Each incubator has four of these, so plan for 4,000 a year. The part holds 24 sample tubes, 12.2 to 13 mm across and 75 mm long with round ends, and brings them to as much as 110 °C from a heated plate below.

Outside size is fixed by the common format: 95 x 76 x 51 mm. Four stand two by two in a well of 191.2 x 153.2 mm and are lowered in by hand. Take the centre of the top face as zero, x along the 95 mm side.

The plate under it has M3 threads, 9 mm deep, at x ±43.5, y 0; the block has to be pulled flat onto the plate. Users lift it out hot with a 5 mm rod that ends in 5 mm of M4 thread after a 1.5 mm relief, at the centre. Heat-up is timed, so keep it light, and it will be washed.

Aluminium 6061 carries heat well and keeps the block at 0.59 kg; brass would be three times that. It is milled from sawn bar and clear anodised for washing.

The wells are 13.5 mm, half a millimetre over the largest tube, and 42 mm deep, which leaves about 31 mm of tube to grip. Six columns at 15.4 mm leave 1.9 mm between wells. The rows lie at y ±10 and ±29, so a strip along the middle stays free for the screws and the lifting thread.

The two screws sit in 6 mm counterbores 41 mm deep. Only 10 mm of metal remains under the heads, so short M3 screws do. Their 4 mm holes let the block find its place. The M4 thread starts 5 mm down, where the rod's shoulder seats. A 1.5 mm chamfer round the foot leads the block into the well.

CAD program (build123d, mm):

```python
"""Block."""

from math import radians, tan
from build123d import *

HANG = (Align.CENTER, Align.CENTER, Align.MAX)
SIDES = (-1, 1)


def slope(angle):
    return tan(radians(angle))


BLOCK = (95, 76, 51)
BLOCK_EDGE = 0.2
BLOCK_FOOT, BLOCK_HOLE = 1.5, 4  # lead-in chamfer; wide holes for the M3 screws
WELL_D, WELL_DEEP, WELL_POINT, WELL_MOUTH = 13.5, 42, 140, 0.5
WELLS = [(15.4 * (i - 2.5), side * y) for i in range(6) for y in (10, 29) for side in SIDES]
BLOCK_SCREW_X, SINK_D, SINK_DEEP = 43.5, 6, 41
LIFT_SINK, LIFT_THREAD = 5, 10  # M4, its length


def drilled(d, deep, point=118, mouth=0):
    """What a drill takes out, down from z = 0; mouth is its chamfer."""
    with BuildPart() as hole:
        with BuildSketch(Plane.XZ):
            Polygon((0, 0), (0, -deep - d / 2 / slope(point / 2)), (d / 2, -deep), *[(d / 2, -mouth)] * bool(mouth), (d / 2 + mouth, 0), align=None)
        revolve(axis=Axis.Z)
    return hole.part


with BuildPart() as block:
    Box(*BLOCK, align=HANG)
    chamfer(block.edges().group_by(Axis.Z)[0], BLOCK_FOOT)
    chamfer(block.edges().group_by(Axis.Z)[-1], BLOCK_EDGE)
    with Locations(WELLS):
        add(drilled(WELL_D, WELL_DEEP, WELL_POINT, WELL_MOUTH), mode=Mode.SUBTRACT)
    with Locations([(side * BLOCK_SCREW_X, 0) for side in SIDES]):
        CounterBoreHole(BLOCK_HOLE / 2, SINK_D / 2, SINK_DEEP)
    CounterBoreHole(2, SINK_D / 2, LIFT_SINK, LIFT_SINK + LIFT_THREAD)
    add(drilled(3.3, LIFT_SINK + LIFT_THREAD + 2), mode=Mode.SUBTRACT)

result = block.part
```
